The rear deck closes the top of a surveillance drone's pod behind the wing. Positions are from the main axle: x from the centreline, y aft, z above ground.

- Follow the pod's given outer surface from y = −60, where a removable deck begins, to y = 380, the aft face of a firewall.
- Meet the lower shell at z = 406 and the wing roots at x = ±240.
- Carry a removable lid. Its edge runs from x = ±154 at y = −60 to ±132 at y = 350, and ten M3 screws hold it 9 mm inside its side edges.
- Let a petrol tank 200 mm wide and 250 mm long, centred at y = 195, lift straight out.
- Withstand spilt petrol, rain and strong sun, and a hand's push.
- 12 a year.

The deck is a large, thin, curved shell that petrol will wet. PET bears petrol, and vacuum forming gives the double curve from one simple tool, which suits 12 a year. The wall is 1.5 mm, and white paint keeps the sun's heat down.

The opening is routed 18 mm inside the lid's outline all round. That leaves a ledge for the lid to lie on, with the screws in its middle. The opening is 272 mm wide in front and 228 mm behind. At the tank's rear end it still leaves about 15 mm on each side, so the tank lifts out without tilting.

Ten 3.4 mm holes pass the M3 screws square to the skin. The shell stops half a bond line above z = 406 and is cut off at x = ±240, where the wing takes over the surface.

The model, in CadQuery:

```python
"""Rear deck. Here z = 0 is the joint with the lower shell, 406 above the ground; x and y are the brief's."""

import math
import cadquery as cq

GLUE = 0.15
HANDS = (1, -1)  # left, right
NOSE_Y, FRONT_Y, REAR_Y, CONE_Y = -1315, -960, 380, 580
POD_WALL = 1.5
POD_STEP, POD_FULLNESS = 20, 2.6
POD_ROWS = [
    (NOSE_Y, 44, 44, 0, 33, 400, 55, 400),
    (-1305, 72, 72, 0, 46, 300, 66, 320),
    (-1285, 100, 100, 0, 61, 240, 80, 260),
    (-1250, 121, 110, 0, 75, 220, 94, 240),
    (-1200, 131, 110, 0, 87, 220, 108, 230),
    (-1100, 137, 110, 0, 99, 225, 125, 230),
    (FRONT_Y, 143, 110, 0, 103, 230, 138, 225),
    (-750, 164, 85, 0, 105, 205, 151, 215),
    (-550, 189, 60, 0, 105, 195, 157, 210),
    (-440, 211, 48, 0, 105, 200, 156, 210),
    (-360, 240, 45, 0, 105, 215, 156, 210),
    (-280, 275, 45, 0, 105, 232, 156, 210),
    (-180, 290, 50, 0.1, 105, 240, 156, 210),
    (-40, 285, 60, 0.4, 105, 240, 156, 210),
    (100, 244, 70, 0.8, 105, 245, 156, 210),
    (200, 215, 70, 0.8, 105, 250, 154, 210),
    (REAR_Y, 184, 60, 0.6, 103, 250, 148, 205),
    (480, 150, 90, 0.4, 80, 250, 116, 220),
    (CONE_Y, 62, 62, 0.3, 26, 300, 40, 300),
]
REAR_HATCH = (-60, 350, 154, 132)  # from y, to y, half widths there
HATCH_LAP, HATCH_R = 18, 28
REAR_HATCH_SCREWS = (-25, 60, 145, 230, 315)
LEAD_Y = -360
ROOT_X = 240
ROOT_FOIL = (460, 14, 0.25)
SURFACE_TAIL = 78
COVE, COVE_HALF = 6, 11.4  # where the fixed skin ends ahead of the hinge, and its half thickness there
TRAIL_Y = LEAD_Y + ROOT_FOIL[0]


def foil_height(section, along, side):
    """Height of an aerofoil's upper (1) or lower (-1) face over its chord. All sections are alike at the cove."""
    chord, camber, swell = section
    cove = chord - SURFACE_TAIL - COVE

    def naca(u):
        return 0.2969 * math.sqrt(u) - 0.123 * u - 0.3516 * u**2 + 0.2843 * u**3 - 0.1015 * u**4

    rest = max(1 - along / cove, 0)
    half = COVE_HALF * naca(along / chord) / naca(cove / chord) * (1 + swell * rest)
    return side * half + camber * 6.75 * along / cove * rest**2


def curve(points):
    return cq.Edge.makeSpline([cq.Vector(p) for p in points], parameters=list(range(len(points))))


def loop(*lines):
    """A closed wire through runs of points: smooth along each run, straight from one run to the next."""
    edges = []
    for run, following in zip(lines, lines[1:] + lines[:1]):
        edges.append(curve(run))
        edges.append(cq.Edge.makeLine(cq.Vector(run[-1]), cq.Vector(following[0])))
    return cq.Wire.assembleEdges(edges)


def pod_row(y):
    """The pod's sizes at y, on curves that pass through its rows and never overshoot them."""
    k = min(max(sum(row[0] <= y for row in POD_ROWS) - 1, 0), len(POD_ROWS) - 2)

    def rate(i, n):
        i = min(max(i, 0), len(POD_ROWS) - 2)
        return (POD_ROWS[i + 1][n] - POD_ROWS[i][n]) / (POD_ROWS[i + 1][0] - POD_ROWS[i][0])

    def slope(i, n):
        before, after = rate(i - 1, n), rate(i, n)
        return 2 * before * after / (before + after) if before * after > 0 else 0

    a, b = POD_ROWS[k], POD_ROWS[k + 1]
    h = b[0] - a[0]
    t = (y - a[0]) / h
    return [(1 + 2 * t) * (1 - t) ** 2 * a[n] + t * (1 - t) ** 2 * h * slope(k, n) + t * t * (3 - 2 * t) * b[n] + t * t * (t - 1) * h * slope(k + 1, n) for n in range(1, 8)]


def pod_section(y, side):
    """Half width, and height over x, of the pod's upper (1) or lower (-1) half: a crown on a shelf that rolls off to the chine.
    Beside the wing the shelf is as high as the wing's root, so that the two blend."""

    def terms(at):
        wide, fall, sharp, *rest = pod_row(at)
        high, dome = rest[:2] if side > 0 else rest[2:]
        roll = lambda x: (math.sqrt(max(1 - (1 - min((wide - x) / fall, 1)) ** 2, 0) + sharp**2) - sharp) / (math.hypot(1, sharp) - sharp)
        crown = lambda x: max(1 - (x / dome) ** POD_FULLNESS, 0) ** 2
        return wide, high, roll, crown

    root = min(max(y, LEAD_Y + 1), TRAIL_Y)
    _, high, roll, crown = terms(root)
    shelf = (abs(foil_height(ROOT_FOIL, root - LEAD_Y, side)) / roll(ROOT_X) - high * crown(ROOT_X)) / (1 - crown(ROOT_X))
    wide, high, roll, crown = terms(y)
    return wide, lambda x: roll(abs(x)) * (shelf + (high - shelf) * crown(abs(x)))


def pod_trace(y, side, inset):
    """Fine points (x, height) from beyond the chine to the middle, inset under the skin."""
    middle, fore, aft = [pod_section(at, side) for at in (y, y - 0.5, y + 0.5)]

    def point(section, turn):
        wide, height = section
        x = wide * math.cos(turn)
        return complex(x, height(x))

    points = []
    for k in range(161):
        turn = k * math.pi / 320
        here = point(middle, turn)
        way = point(middle, turn + 0.001) - point(middle, max(turn - 0.001, 0))
        way /= abs(way)
        lean = abs(((point(aft, turn) - point(fore, turn)) / way).imag)
        here += 1j * way * inset * math.hypot(1, lean)
        if k == 0:
            points.append(here - 60 * way)
        points.append(here)
    points[-1] = complex(0, points[-1].imag)
    return points


def pod_line(y, side, inset=0.0, floor=0.0, count=20):
    """Points (x, z) across one half of the pod from floor to floor, closer where it bends."""
    trace = pod_trace(y, side, inset)
    k = max(i for i, p in enumerate(trace) if p.imag <= floor or i == 0)
    a, b = trace[k], trace[k + 1]
    trace = [a + (b - a) * (floor - a.imag) / (b.imag - a.imag), *trace[k + 1 :]]
    run = [0]
    for a, b in zip(trace, trace[1:]):
        run.append(run[-1] + abs(b - a))
    half = []
    for n in range(count + 1):
        s = run[-1] * (0.35 * n / count + 0.65 * (n / count) ** 2)
        i = min(sum(r <= s for r in run) - 1, len(run) - 2)
        half.append(trace[i] + (trace[i + 1] - trace[i]) * (s - run[i]) / (run[i + 1] - run[i]))
    return [(p.real, side * p.imag) for p in half] + [(-p.real, side * p.imag) for p in half[-2::-1]]


def at_y(y, line):
    return [(x, y, z) for x, z in line]


def stations(start, end, step=POD_STEP):
    count = round((end - start) / step)
    return [start + (end - start) * k / count for k in range(count + 1)]


def pod_skin(side, outer, inner):
    """The layer of the pod between two insets, from firewall to firewall."""
    return cq.Solid.makeLoft([loop(at_y(y, pod_line(y, side, outer)), at_y(y, pod_line(y, side, inner))[::-1]) for y in stations(FRONT_Y, REAR_Y)])


def on_pod(x, y, side):
    """A place on the pod's skin, about the chine; its z points out and its y aft."""
    height = lambda dx, dy: pod_section(y + dy, side)[1](x + dx)
    out = cq.Vector(height(-0.5, 0) - height(0.5, 0), height(0, -0.5) - height(0, 0.5), side)
    return cq.Plane(origin=(x, y, side * height(0, 0)), xDir=cq.Vector(0, 1, 0).cross(out), normal=out)


start, end, fore, aft = REAR_HATCH
HATCH_SCREWS = [
    on_pod(hand * (fore + (aft - fore) * (y - start) / (end - start) - HATCH_LAP / 2), y, 1)
    for y in REAR_HATCH_SCREWS
    for hand in HANDS
]


def hatch_outline(hatch, inset=0):
    start, end, fore, aft = hatch
    return [(fore - inset, start + inset), (aft - inset, end - inset), (inset - aft, end - inset), (inset - fore, start + inset)]


def pod_shell(start, end):
    """The upper skin between two seams, with room for the glue, open to the wing."""
    room = cq.Workplane(origin=(0, (start + end) / 2, GLUE / 2)).box(
        2 * ROOT_X, end - start - GLUE, 200, centered=(True, True, False)
    )
    return cq.Workplane(obj=pod_skin(1, 0, POD_WALL)).intersect(room)


def drills(places, d):
    return cq.Workplane().newObject(
        [cq.Workplane(place).workplane(offset=-6).circle(d / 2).extrude(12).val() for place in places]
    )


opening = (
    cq.Workplane("XY")
    .polyline(hatch_outline(REAR_HATCH, HATCH_LAP))
    .close()
    .extrude(150)
    .edges("|Z")
    .fillet(HATCH_R - HATCH_LAP)
)

deck = pod_shell(REAR_HATCH[0], REAR_Y).cut(opening).cut(drills(HATCH_SCREWS, 3.4))

result = deck
```
